Two rails carry a robot's battery above the base plate, and guide it when a caretaker slides it in or out from behind. Measure along the rail from its front fixing, rearward.

- Battery: 2.3 kg, 181 mm wide, with a flat underside 15 mm above the plate. In place it covers -39 to 127. The rails lie 48 mm to each side of its middle.
- The 3 mm steel plate has 4.6 mm holes at 0 and 192, reached from below. Between 15 and 81 it has an opening under the rail.
- On the middle line at 217 a nut stands 6.7 mm high, and the castor's stem that is screwed through it 10 mm; the battery must pass over both.
- A strap's foot ends at -20; keep clear of it.
- 2,000 rails a year, dry indoor use.

The load is tiny: half of 2.3 kg is 11 N on each rail. What matters is a smooth top at the right height, and a rail long enough to carry the battery past the nut. I mould it in ABS, 252 mm long, 16 mm wide and 15 mm high, from -16 to 236.

A solid bar of that section would sink and warp as it cools, so it is a channel open below, with 2 mm walls and three cross ribs. Its side walls, 15 mm high, stiffen it where it bridges the plate's opening, and the one rib there keeps them from spreading. The roots of walls and ribs inside are rounded to 1.2 mm; those of the screw bosses are sharp.

Two bosses take 4.2 mm thread-forming screws from below, so no screw head stands in the battery's way. The screws must be 16 mm long, because their pilot holes run out through the top: with 3 mm in the plate and 13 mm in the rail, the tips end 2 mm below it. A 19 mm screw would stand out by 1 mm, against the battery. The top edge at the rear end is chamfered by 2 mm, where the battery first lands.

CAD program (CadQuery, mm):

```python
"""Battery rail, about its own middle line. y runs rearward, with the front fixing at y = -60; the base plate's top is at z = 91."""

import math
import cadquery as cq

DRAFT = 0.75
RIB, ROOT_R, PIN_DRAFT = 2, 1.2, 0.6  # the wall of small mouldings; the radius in a pocket's corner; the draft of core pins, in degrees
THICK = 3
LARGE_PILOT = 3.3
BOSS_D = 9
CHASSIS_Z = 88
CHASSIS_TOP = CHASSIS_Z + THICK
RAIL = (16, 15)
RAIL_ENDS = (-76, 176)
RAIL_SCREWS = (-60, 132)
RAIL_CELLS = 4


def pilots(d, points, mouth, length):
    """Drafted holes for thread-forming screws, d across halfway up from the mouth."""
    wide = d + length * math.tan(math.radians(PIN_DRAFT))
    return cq.Workplane("XY", origin=(0, 0, mouth)).pushPoints(points).circle(wide / 2).extrude(length, taper=PIN_DRAFT)


(width, height), (front, rear), screws = RAIL, RAIL_ENDS, [(0, y) for y in RAIL_SCREWS]
pitch = (rear - front - RIB) / RAIL_CELLS

cell = (
    cq.Workplane("XY", origin=(0, front + (pitch + RIB) / 2, CHASSIS_TOP))
    .sketch()
    .rect(width - 2 * RIB, pitch - RIB)
    .vertices()
    .fillet(RIB)
    .finalize()
    .extrude(height - RIB, taper=DRAFT)
    .faces(">Z")
    .edges()
    .fillet(ROOT_R)
)

part = (
    cq.Workplane("XY", origin=(0, (front + rear) / 2, CHASSIS_TOP))
    .rect(width, rear - front)
    .extrude(height, taper=DRAFT)
    .faces(">Z")
    .edges(">Y")
    .chamfer(RIB)
)
for i in range(RAIL_CELLS):
    part = part.cut(cell.translate((0, i * pitch, 0)))

bosses = (
    cq.Workplane("XY", origin=(0, 0, CHASSIS_TOP))
    .pushPoints(screws)
    .circle((BOSS_D - 1.5) / 2)
    .extrude(height - 1, taper=-DRAFT)
)
part = part.union(bosses).cut(pilots(LARGE_PILOT, screws, CHASSIS_TOP, height))

result = part
```
